This is the upper closing plate of a robot's main arm, a welded box with three pivots in line: A at 0, B at 235 and C at 1,410 mm. The side plates reach 66 mm above the pivot line at A, rise straight to 85 at B and stay at 85 to C. Their inner faces are 156 mm apart up to 465 mm, 124 from 525 to 1,080, and 156 again from 1,140.

The load pulls C down against a link at B, so the arm bends most at B, with 2.8 kN m from payload and wrist at rest, and about twice that in all when it moves. The top is in tension, and the load repeats every cycle. Keep clear of A by 65 mm along the arm, for a grease nipple, and of C by 70, where another arm turns. 150 a year.

A weld that ends where the bending is highest is where a crack would start, so I run this web right past B. It begins 70 mm from A, where the moment has fallen to 70/235, or 30%, of its peak. At the other end it stops at 1,330 mm, 80 short of C.

To follow the side plates down toward A it needs a bend of 4.6 degrees close to B. One stroke on the press brake makes it, with a 12 mm radius.

The plate is 4.76 mm S355, with its outer face flush with the side plates' edges. Across B it is 156 mm wide and adds 740 mm² on the tension side, just where the sides are weakened by the pivot's holes.

Its long edges follow the side plates, narrowing to 124 mm in the middle. Laser cutting gives that outline directly, but not ready to weld: square edges would lie tight and flush against the side plates, and a weld from outside would have no groove to fill. So both long edges have a 3 mm bevel at 45 degrees on the outer face, cut before the plate is bent. Under it, 1.76 mm of square edge still meets the side plates.

The part in OpenSCAD (millimetres):

```openscad
// Top web.

$fn = 96;

T5 = 4.76;
T8 = 7.94;
AB = 235;

ARM_R = 85;
ARM_TAIL_R = 66;
ARM_HALF = 70;
ARM_FLARE = 16;
ARM_BEND_R = 20;
JOGGLES = [230, 290, 845, 905];
TOP_WEB_END = 1330;
// the main arm's top web runs on past B, and its welds end near A, where the arm is bent little
TOP_WEB_START = 70;
TOP_WEB_BEND_R = 12;
WEB_BEVEL = 3;  // along both side plates, a groove for the welds from outside
TAIL_TAPER = asin((ARM_R - ARM_TAIL_R) / AB);

ARC_STEPS = 6;
eps = 0.01;

knee = [AB - (ARM_R - T5) * tan(TAIL_TAPER / 2), 0];
bend_x = knee.x + TOP_WEB_BEND_R * tan(TAIL_TAPER / 2);  // the bend's axis, where the level stretch begins

function toward(point, length, angle) =
    [point.x + length * cos(angle), point.y + length * sin(angle)];

function heading(a, b) = atan2(b.y - a.y, b.x - a.x);

// The arc of radius r that rounds corner p, between two headings.
function arc(p, r, before, after) =
    let (side = sign(after - before),
         start = toward(p, -r * tan(abs(after - before) / 2), before),
         centre = toward(start, side * r, before + 90))
    [for (i = [0:ARC_STEPS])
        toward(centre, -side * r, before + (after - before) * i / ARC_STEPS + 90)];

// A path from left to right; a third number rounds that corner.
function rounded(path) = [
    for (i = [0:len(path) - 1])
        each len(path[i]) > 2
            ? arc(path[i], path[i][2], heading(path[i - 1], path[i]), heading(path[i], path[i + 1]))
            : [path[i]]
];

function reversed(list) = [for (i = [len(list) - 1:-1:0]) list[i]];

// The inner face of an upper arm's side, which steps out at both forks: (along the arm, off its middle).
function joggled(start, end, shift, inner) = rounded([
    [start, inner + ARM_FLARE],
    [JOGGLES[0] + shift, inner + ARM_FLARE, ARM_BEND_R],
    [JOGGLES[1] + shift, inner, ARM_BEND_R + T8],
    [JOGGLES[2] + shift, inner, ARM_BEND_R + T8],
    [JOGGLES[3] + shift, inner + ARM_FLARE, ARM_BEND_R],
    [end, inner + ARM_FLARE]
]);

// The outline runs on past the end of the sheet.
edge = joggled(0, TOP_WEB_END + 2 * WEB_BEVEL, AB, ARM_HALF - T8);

module web_outline() {
    polygon(concat(edge, [for (p = reversed(edge)) [p.x, -p.y]]));
}

// The section of the bent sheet, with its inner face along z = 0.
module folded() {
    start = toward(knee, TOP_WEB_START - knee.x, TAIL_TAPER);
    near = rounded([
        start,
        [knee.x, knee.y, TOP_WEB_BEND_R],
        [TOP_WEB_END, 0]
    ]);
    far = rounded([
        toward(start, T5, TAIL_TAPER + 90),
        concat(toward(knee, T5 / cos(TAIL_TAPER / 2), TAIL_TAPER / 2 + 90), [TOP_WEB_BEND_R + T5]),
        [TOP_WEB_END, T5]
    ]);
    polygon(concat(near, reversed(far)));
}

// Turns its children about the bend's axis; their x starts at the bend.
module bent(angle) {
    translate([bend_x, 0, -TOP_WEB_BEND_R])
        rotate([0, -angle, 0])
            translate([0, 0, TOP_WEB_BEND_R])
                children();
}

module bevel_tip(point) {
    translate([point.x, point.y, T5 - WEB_BEVEL])
        cylinder(h = WEB_BEVEL + eps, r1 = 0, r2 = WEB_BEVEL + eps, $fn = 48);
}

// The groove along one long edge: tail, bend and level stretch.
module bevel() {
    w = edge[0].y;
    level = concat([[bend_x, w]], [for (i = [1:len(edge) - 1]) edge[i]]);

    bent(TAIL_TAPER)
        hull() {
            bevel_tip([-bend_x, w]);
            bevel_tip([0, w]);
        }
    for (i = [0:ARC_STEPS - 1])
        hull() {
            bent(TAIL_TAPER * i / ARC_STEPS) bevel_tip([0, w]);
            bent(TAIL_TAPER * (i + 1) / ARC_STEPS) bevel_tip([0, w]);
        }
    for (i = [0:len(level) - 2])
        hull() {
            bevel_tip(level[i]);
            bevel_tip(level[i + 1]);
        }
}

// Bent over pivot B, to follow the sides' tapered tails. x runs from pivot A toward C;
// z = 0 is the inner face of the level stretch, 80.24 above the pivot line.
module top_web() {
    difference() {
        intersection() {
            rotate([90, 0, 0])
                linear_extrude(height = 4 * ARM_R, center = true)
                    folded();
            linear_extrude(height = 2 * ARM_R, center = true)
                web_outline();
        }
        // the long edges alone
        bevel();
        mirror([0, 1, 0]) bevel();
    }
}

top_web();
```
